A hopper hangs between two upright channel columns and is set to height by hand. On each side, one part runs in the column and carries the hopper's arm.

Heights are from the deck; depths are from the inside of the column's back, toward the hopper.

- The column is 113.9 wide inside and open toward the hopper. Its foot plate fills the lowest 9.5.
- Three M6 studs, 14 long, stand on its back: two at height 326, 30 each side of the middle, and one at 262 in the middle. Nuts on them clamp the part.
- The arm rests on top, at height 394 in the middle setting. Two M10 bolts come down through it, 40 each side of the middle and 16.5 deep. Their nuts can't be reached with a spanner.
- Travel from the middle setting: 14 down, 220 up.
- Load 110 N down on each side. It must not tip when the nuts are eased.
- 120 a year; wet wiping.

A channel that nests in the column guides itself on its flanks. I fold it from 3.04 mm 304, 112 wide, which leaves 1 mm on each side, and 22 deep. Its length of 365 leaves 5 mm above the foot plate at the lowest setting.

Three upright slots, 7 wide and 248 long, take the studs. They allow 22 down and 220 up, so the slots never end the downward travel early. The third slot sits 64 lower, like its stud, and that spacing stops the slide from tipping while it is adjusted.

The top is folded over to a shelf 28 deep. Weld nuts for M10 sit under it in 12.5 holes, so the bolts go in from above with one spanner. Even at the shelf's free edge, the load bends its root at only 110 × 26.5 / (99.8 × 3.04² / 6) = 19 MPa.

Laser cutting makes the slots with the outline. The nut holes lie close to the bend, which would pull them oval, so they are drilled after folding.

The part in build123d (millimetres):

```python
"""Slide. z = 0 is its top, 394 above the deck in the middle setting; y = 0 is its back, which lies on the inside of the column's back.

ARM_Z and the heights in SLIDE_STUDS count from the floor, 105 below the deck; the depths in ARM_BOLTS count from the column's outer face.
"""

from build123d import *

THICK = 3.04
WELD_NUT_HOLE = 12.5
ARM_Z = 502
ARM_BOLTS = [(-40, 19.5), (40, 19.5)]
SLIDE_W, SLIDE_D, SLIDE_L = 112, 22, 365
SLIDE_TOP_D = 28
SLIDE_Z = ARM_Z - THICK
SLIDE_STUDS = [(-30, 431), (30, 431), (0, 367)]
SLOT_W, SLOT_ABOVE, RAISE = 7, 22, 220
SLOT_L, SLOTS = SLOT_ABOVE + RAISE + 6, [(x, z - SLIDE_Z + (SLOT_ABOVE - RAISE) / 2) for x, z in SLIDE_STUDS]
ON = (Align.CENTER, Align.CENTER, Align.MIN)
UNDER = (Align.CENTER, Align.CENTER, Align.MAX)
CUT = Mode.SUBTRACT


def fold(width, t):
    """A square bend of inside radius t: it leaves a top face at the origin toward +x and turns down."""
    with BuildPart() as part:
        with BuildSketch(Plane.XZ):
            with Locations((0, -2 * t)):
                Circle(2 * t)
                Circle(t, mode=CUT)
                Rectangle(2 * t, 2 * t, align=Align.MIN, mode=Mode.INTERSECT)
        extrude(amount=width / 2, both=True)
    return part.part


def channel(width, depth, t):
    """Section of a folded channel: its back on y = 0, open toward +y."""
    with BuildSketch() as section:
        RectangleRounded(width, 2 * depth, 2 * t, align=ON[1:])
        with Locations((0, t)):
            RectangleRounded(width - 2 * t, 2 * depth, t, align=ON[1:], mode=CUT)
        Rectangle(width, depth, align=ON[1:], mode=Mode.INTERSECT)
    return section.sketch


bend = 2 * THICK
with BuildPart() as part:
    with BuildSketch(Plane.XY.offset(-SLIDE_L)):
        add(channel(SLIDE_W, SLIDE_D, THICK))
    extrude(amount=SLIDE_L - bend)
    with Locations(Pos(0, bend) * Rot(0, 0, -90)):
        add(fold(SLIDE_W - 2 * bend, THICK))
    with Locations((0, (SLIDE_TOP_D + bend) / 2)):
        Box(SLIDE_W - 2 * bend, SLIDE_TOP_D - bend, THICK, align=UNDER)
    with Locations(*[(x, y - THICK) for x, y in ARM_BOLTS]):
        Hole(WELD_NUT_HOLE / 2, THICK)
    with BuildSketch(Plane.XZ):
        with Locations(*SLOTS):
            SlotOverall(SLOT_L, SLOT_W, rotation=90)
    extrude(amount=-THICK, mode=CUT)

result = part.part
```
